Design the body that carries a syringe up and down in an injector, 120 mm from stop to stop in a column 380 mm high. The datum is the axis of its vertical 5.98 mm guide rod. The needle's line is 10 mm left and 21 mm in front. The syringe has a 6.5 mm barrel and a 14 x 8 x 2 mm flange. Two slit clip bushes run on the rod: sleeve 7.2 mm, 4.05 mm between flange and barb. A 3.4 mm wide track in the rod's plane, opening 63 mm to the left, stops rotation. A steel motor bracket seats 9 mm in front of the rod's plane, 31 to 39 mm left, and brings in the belt's pull: 55 N at peak, 64 mm from the rod (39.5 left, 50.5 in front). The plunger's carrier has a stroke of 45 mm on a 3 mm rod, 17 mm left and 21 in front; the idler of its 6 mm belt turns on an M3 screw, 9 in front. A latch on an M3 shoulder screw, 16.5 left, shuts the barrel in. The needle support has a stroke of 41 mm; its 2.5 mm rod stands 0.5 right and 21 in front, in a screwed-on clip, and a slide with a 3 mm tongue keeps it from turning. A 6 x 3 mm home magnet sits on the back, 24 left, and a 14 x 10 mm cable holder 47.5 left. The lower stop meets the body's nose, 6 to 14 left in the rod's plane. No lubricant; solvent vapour. 4,000 a year.

So many seats in one light body call for a moulding, and 4,000 a year carries the mould. PPS with 40% glass is stiff and stands solvents.

The base is a 3 mm plate in the rod's plane. Its left end is the tongue, with 0.2 mm a side in the track. At the right the plate steps round the rod to a strip with a bush housing at each end. They stand 154 mm apart, so the belt's couple loads each with 55 x 64/154 = 23 N. Each housing is 3.8 mm long, shorter than the bush's grip, so the barb springs out behind it.

The syringe's flange lies on two shelves 7.2 mm apart. Two keys behind it stop a syringe that is turned a quarter from seating. Two cradles hold the barrel.

Two 3 mm pegs take the bracket's force along its seat. Its screws clamp it and keep it from tipping: the belt pulls 50.5 - 9 = 41.5 mm in front of the seat and the screws stand 24 mm apart, so one is drawn with up to 55 x 41.5/24 = 95 N. On 5 mm of full 2.9 mm thread that is 95/(3.14 x 2.9 x 5) = 2 MPa, which PPS bears easily. Holes that must line up are drilled and reamed in a jig after moulding.

The model, in FreeCAD:

```python
"""Carriage. The guide rod's axis, the brief's datum, is x = 36, y = 49; left is -x, front is -y, and z = 0 lies 116 under the nose."""

import math
import FreeCAD as App
import Part
from FreeCAD import Vector

DRAFT = 0.6  # mouldings
PILOT_29, PILOT_22, PILOT_FILLED = 2.3, 1.8, 0.15  # for thread-forming screws 2.9 and 2.2; so much more in glass-filled plastic
NEEDLE_X, NEEDLE_Y = 26, 28
PLUNGER_STROKE = 45
SUPPORT_STROKE = 41
GUIDE_Y = 49  # guide rod, carriage plate and its track lie in this plane
ROD_X = 36
PLUNGER_BELT_Y = 40
PLUNGER_IDLER_Z = 178
SUPPORT_X, CARRIER_ROD_X = 36.5, 19
BOSS_D, SMALL_BOSS_D = 6.4, 5.2  # screw bosses
MAGNET_D = 6
MAGNET_T = 3
TRACK_X = -27
BRACKET_FLANGE = (-6.5, 40, 258, 292)
BRACKET_ROWS = (263, 287)
BRACKET_SCREW_X = -2.5
PEG_X = 5
PEG = (3, 2.5)
FLANGE_Z, FLANGE = 189.5, (14, 8, 2)
BARREL_D = 6.5
PLATE_T = 3
PLATE_Y = GUIDE_Y - PLATE_T / 2
CARRIAGE_Z, NOSE_Z, NOSE_W = (140, 298), 116, 9
CARRIAGE_LEFT, WEB_X, STRIP_X, STRIP_Y, STRIP_T = 16.2, (30.3, 32.5), 41, 34, 2.4
TONGUE_X, TONGUE_Z, OUTRIGGER_Z, SHOULDER_Z = -31.5, (270, 286), (256, 292), (150, 160)
BUSH, BUSH_FLANGE = (6.04, 7.2, 4.05), (8, 0.6)  # dry clip bush: bore, across, between flange and barb; flange: across, thick
HOUSING_D, HOUSING_L, BARB_POCKET = 11, 3.8, 1.2  # seat of a clip bush 6 x 7.2 x 4: shorter than its grip, so that the barb springs out behind it
HOUSING_ROOT_L = HOUSING_L + 0.4  # beside the barb's pocket, the housing runs on into the web
RIB_T, LUG_Y, LUG_X, CRADLES_Y = 3, 24.5, 21.8, (28.5, 27)
LATCH_AT = (19.5, 166)
LATCH_T = 2.5
LATCH_W = 7
LATCH_BOSS = 6.6
LATCH_TAP = (9, 12)
SHELF_T, CARRIER_LUG_T, SHELF_X = 2.8, 4.2, 33.6
SHELF_GAP, KEY_W, KEY_Y = 7.2, 2, 32.3  # two keys behind the flange: a syringe that is turned a quarter doesn't seat
HOME_MAGNET, HOME_BOSS_D = (12, 272), 9  # on the carriage's back
SUPPORT_LUG_Z, SUPPORT_LUG_W, BEARING_Z = 277, 6, 158
SLIDE_Z = 225.5
SLIDE_T = 4
SLIDE_TONGUE = (3, 2.2)
SLIDE_PLAY = 0.2
SNAP_W = 6.6
SNAP_H = 4
SNAP_SCREW_Z = -6
TRACK_RIB, IDLER_LUG = (2, 4.5), (10, 35.5)  # wide, high; long, to y
PEG_RIBS_X = (15.5, LUG_X)  # the pegs' ribs run on so far, up to the carrier and to the plunger belt, and stiffen the plate against twist
AXLE_X, AXLE_BOSS, FLEX_TAB = 38.5, 6.8, (-11.5, -9, 278, 290)
CARRIER_Z = FLANGE_Z + FLANGE[2] + CARRIER_LUG_T
CARRIER_H = 36
CARRIER_ROD_D = 3
SUPPORT_D = 2.5
HOLDER = (14, 10, 4.8)
FLEX_AT = (26, 286)
PLUNGER_AXLE_D = 3
FAR = 100  # past any face


def rib(x, z, y, root=PLATE_Y):
    """Block from the plane y = root to y; its sides lean in by 0.5 degrees."""
    lean = abs(y - root) * math.tan(math.radians(0.5))
    (x0, x1), (z0, z1) = x, z
    if y < root:
        return Part.makeWedge(x0 + lean, y, z0 + lean, z0, x0, x1 - lean, root, z1 - lean, z1, x1)
    return Part.makeWedge(x0, root, z0, z0 + lean, x0 + lean, x1, y, z1, z1 - lean, x1 - lean)


def disc(d, at, y, root=PLATE_Y, slope=0.5):
    """Round pad at (x, z) from the plane y = root to y; its side leans in by slope degrees."""
    height = abs(y - root)
    base, way = Vector(at[0], root, at[1]), Vector(0, math.copysign(1, y - root), 0)
    if not slope:
        return Part.makeCylinder(d / 2, height, base, way)
    return Part.makeCone(d / 2, d / 2 - height * math.tan(math.radians(slope)), height, base, way)


def around(middle, size):
    return middle - size / 2, middle + size / 2


BRACKET_SCREWS, PEGS = ([(x, z) for z in BRACKET_ROWS] for x in (BRACKET_SCREW_X, PEG_X))
CARRIER_TOP = CARRIER_Z + CARRIER_H + PLUNGER_STROKE
ROOM_Z = (CARRIAGE_Z[0] + HOUSING_L, CARRIAGE_Z[1] - HOUSING_L)  # the housings' inner faces
STRIP_Z = (ROOM_Z[0] + 0.25, ROOM_Z[1] - 0.25)
LATCH_Y = NEEDLE_Y - BARREL_D / 2
SNAP_SCREW, SNAP_BOSS_H = (SUPPORT_X, BEARING_Z + SNAP_SCREW_Z), 3.2


def behind_strip():
    """Room for the guide rod, between the two bush housings."""
    y = GUIDE_Y + HOUSING_D / 2 + 0.5
    room = rib((WEB_X[1] - 0.05, FAR), ROOM_Z, STRIP_Y + STRIP_T, y)
    for z in (ROOM_Z[0], ROOM_Z[1] - BARB_POCKET):  # for the bushes' barbs
        room = room.fuse(rib((ROD_X - BUSH_FLANGE[0] / 2 - 0.3, ROD_X), (z, z + BARB_POCKET), GUIDE_Y - BUSH_FLANGE[0] / 2, y))
    return room.removeSplitter()


def carriage_moulding():
    back, nose = PLATE_Y + PLATE_T, around(NEEDLE_X, NOSE_W)
    slot = (FLANGE_Z + 0.1, FLANGE_Z + FLANGE[2])
    points = [(nose[0], NOSE_Z), (nose[1], NOSE_Z), (nose[1], CARRIAGE_Z[0]), (WEB_X[1], CARRIAGE_Z[0]),
              (WEB_X[1], CARRIAGE_Z[1]), (WEB_X[0], CARRIAGE_Z[1]), (WEB_X[0] - 6, OUTRIGGER_Z[1]), (-10, OUTRIGGER_Z[1]),
              (TONGUE_X, TONGUE_Z[1]), (TONGUE_X, TONGUE_Z[0]), (-2, OUTRIGGER_Z[0]), (CARRIAGE_LEFT, OUTRIGGER_Z[0]),
              (CARRIAGE_LEFT, SHOULDER_Z[1] - 1), (nose[0], SHOULDER_Z[0])]
    outline = Part.makePolygon([Vector(x, back, z) for x, z in points + points[:1]])
    carriage = Part.Face(outline).extrude(Vector(0, -PLATE_T, 0))
    # the web steps forward to a strip in front of the guide rod, with a bush housing at each end
    carriage = carriage.fuse(rib((WEB_X[0], STRIP_X), STRIP_Z, STRIP_Y, back))
    for z, way in zip(CARRIAGE_Z, (1, -1)):
        base, axis = Vector(ROD_X, GUIDE_Y, z), Vector(0, 0, way)
        carriage = carriage.fuse(Part.makeCylinder(HOUSING_D / 2, HOUSING_ROOT_L, base, axis))
        carriage = carriage.cut(Part.makeCylinder(BUSH[1] / 2, HOUSING_ROOT_L, base, axis))
    # the syringe's flange lies on two shelves, in front of two keys
    gap = around(NEEDLE_X, SHELF_GAP)
    for shelf, key in (((CARRIAGE_LEFT, gap[0]), (gap[0] - KEY_W, gap[0])), ((gap[1], SHELF_X), (gap[1], gap[1] + KEY_W))):
        carriage = carriage.fuse(rib(shelf, (slot[0] - SHELF_T, slot[0]), LUG_Y))
        carriage = carriage.fuse(rib(key, (slot[0] - 1, slot[1] + 1), KEY_Y))
    carriage = carriage.removeSplitter()
    carriage = carriage.cut(behind_strip())  # it leaves HOUSING_L of each housing under the bush's barb
    carriage = carriage.fuse([
        rib((TRACK_X + 3, BRACKET_FLANGE[0]), around(sum(TONGUE_Z) / 2 - 3, 2), PLATE_Y - 5),
        rib(FLEX_TAB[:2], FLEX_TAB[2:], FLEX_AT[0] - HOLDER[0] / 2 - 0.5),  # the flat cable is held here
    ])
    # spine and two cradles for the barrel
    carriage = carriage.fuse(rib(around(NEEDLE_X, RIB_T), (NOSE_Z, LATCH_AT[1]), NEEDLE_Y + BARREL_D / 2 + 0.5))
    for z, y in zip((NOSE_Z + RIB_T / 2, LATCH_AT[1]), CRADLES_Y):
        carriage = carriage.fuse(rib(nose, around(z, RIB_T), y))
    r = BARREL_D / 2 + 0.03
    left_end, right_end = Vector(NEEDLE_X - r, NEEDLE_Y, NOSE_Z), Vector(NEEDLE_X + r, NEEDLE_Y, NOSE_Z)
    down = Vector(0, -BARREL_D, 0)
    cradle = Part.Wire([
        Part.Arc(left_end, Vector(NEEDLE_X, NEEDLE_Y + r, NOSE_Z), right_end).toShape(),
        Part.LineSegment(right_end, right_end + down).toShape(),
        Part.LineSegment(right_end + down, left_end + down).toShape(),
        Part.LineSegment(left_end + down, left_end).toShape(),
    ])
    carriage = carriage.cut(Part.Face(cradle).extrude(Vector(0, 0, LATCH_AT[1] + RIB_T - NOSE_Z)))
    carriage = carriage.removeSplitter()
    # latch: its boss, and a rail that stops it shut and open
    rail = LATCH_AT[1] - LATCH_W / 2 + 0.15
    carriage = carriage.fuse([
        disc(LATCH_BOSS, LATCH_AT, LATCH_Y),
        rib((CARRIAGE_LEFT, LATCH_AT[0] + 3.1), (rail - 2.4, rail), LATCH_Y - LATCH_T),
        rib((CARRIAGE_LEFT + 0.1, LATCH_AT[0] + 3), (rail - 1, LATCH_AT[1] - 1.3), LATCH_Y),
    ])
    carriage = carriage.cut(disc(2.4, LATCH_AT, LATCH_Y + LATCH_TAP[1], LATCH_Y))
    carriage = carriage.cut(disc(3.4, LATCH_AT, LATCH_Y + LATCH_TAP[1], back))
    # shelves over the flange; the left one seats the carrier's rod
    left = (CARRIAGE_LEFT, LUG_X)
    carriage = carriage.fuse([
        rib(left, (slot[1], slot[1] + CARRIER_LUG_T), LUG_Y),
        rib((WEB_X[0] + 0.2, SHELF_X), (FLANGE_Z + FLANGE[2] + 0.12, FLANGE_Z + FLANGE[2] + SHELF_T), LUG_Y, STRIP_Y),
        rib(left, (CARRIER_TOP, CARRIER_TOP + CARRIER_LUG_T), LUG_Y),
        rib(around(CARRIER_ROD_X, TRACK_RIB[0]), (CARRIER_Z - 1, CARRIER_TOP + 1), PLATE_Y - TRACK_RIB[1]),
    ])
    # idler of the plunger belt
    carriage = carriage.fuse([
        rib((LUG_X - RIB_T, LUG_X), around(PLUNGER_IDLER_Z, IDLER_LUG[0]), IDLER_LUG[1]),
        rib((WEB_X[0] + 1, AXLE_X), around(PLUNGER_IDLER_Z, AXLE_BOSS), PLUNGER_BELT_Y + AXLE_BOSS / 2, STRIP_Y + STRIP_T),
    ])
    # needle support: the guide of its rod, the track of its slide, and a ledge and a boss for its clip
    carriage = carriage.fuse(rib(around(SUPPORT_X, SUPPORT_LUG_W), around(SUPPORT_LUG_Z, RIB_T), LUG_Y + 0.3, STRIP_Y))
    carriage = carriage.cut(rib(around(SUPPORT_X, SLIDE_TONGUE[0] + SLIDE_PLAY), (SLIDE_Z - 1, SLIDE_Z + SLIDE_T + SUPPORT_STROKE + 1), STRIP_Y + STRIP_T, STRIP_Y))
    carriage = carriage.fuse([
        rib(around(SUPPORT_X, SNAP_W), (BEARING_Z + SNAP_H, BEARING_Z + SNAP_H + 2), STRIP_Y - 2, STRIP_Y),
        disc(SMALL_BOSS_D, SNAP_SCREW, STRIP_Y + STRIP_T + SNAP_BOSS_H, STRIP_Y + STRIP_T),
    ])
    carriage = carriage.cut(disc(PILOT_22 + PILOT_FILLED, SNAP_SCREW, STRIP_Y + STRIP_T + SNAP_BOSS_H, STRIP_Y))
    carriage = carriage.removeSplitter()
    # the motor bracket is screwed to two bosses; two pegs take the drive's force
    carriage = carriage.fuse([disc(BOSS_D + 0.4, at, BRACKET_FLANGE[1], slope=DRAFT) for at in BRACKET_SCREWS])
    for x, z in zip(PEG_RIBS_X, BRACKET_ROWS):
        carriage = carriage.fuse(rib((BRACKET_SCREW_X, x), around(z, PEG[0] + 0.8), BRACKET_FLANGE[1]))
    carriage = carriage.removeSplitter()
    carriage = carriage.fuse([disc(PEG[0], at, BRACKET_FLANGE[1] - PEG[1], BRACKET_FLANGE[1]) for at in PEGS])
    carriage = carriage.cut([disc(PILOT_29 + PILOT_FILLED + 0.1, at, BRACKET_FLANGE[1], back) for at in BRACKET_SCREWS])
    # seat of the home magnet
    carriage = carriage.fuse(disc(HOME_BOSS_D, HOME_MAGNET, back + MAGNET_T, back, 1))
    carriage = carriage.cut(disc(MAGNET_D + 0.05, HOME_MAGNET, back + MAGNET_T, back, 0))
    return carriage.removeSplitter()


carriage = carriage_moulding()
axle = Vector(NEEDLE_X, PLUNGER_BELT_Y, PLUNGER_IDLER_Z)
for hole in (
    disc(2.5, LATCH_AT, LATCH_Y + LATCH_TAP[1], LATCH_Y, 0),
    disc(3, LATCH_AT, LATCH_Y + LATCH_TAP[0], LATCH_Y, 0),
    Part.makeCylinder(CARRIER_ROD_D / 2, CARRIAGE_Z[1] - FLANGE_Z, Vector(CARRIER_ROD_X, NEEDLE_Y, FLANGE_Z + 1)),
    Part.makeCylinder(PLUNGER_AXLE_D / 2, AXLE_X - NEEDLE_X, axle, Vector(1, 0, 0)),
    Part.makeCylinder((PLUNGER_AXLE_D + 0.05) / 2, NEEDLE_X - CARRIAGE_LEFT, axle, Vector(-1, 0, 0)),
    Part.makeCylinder((SUPPORT_D + 0.2) / 2, 2 * RIB_T, Vector(SUPPORT_X, NEEDLE_Y, SUPPORT_LUG_Z - RIB_T)),
):
    carriage = carriage.cut(hole)

result = carriage.removeSplitter()
Part.show(result)
```
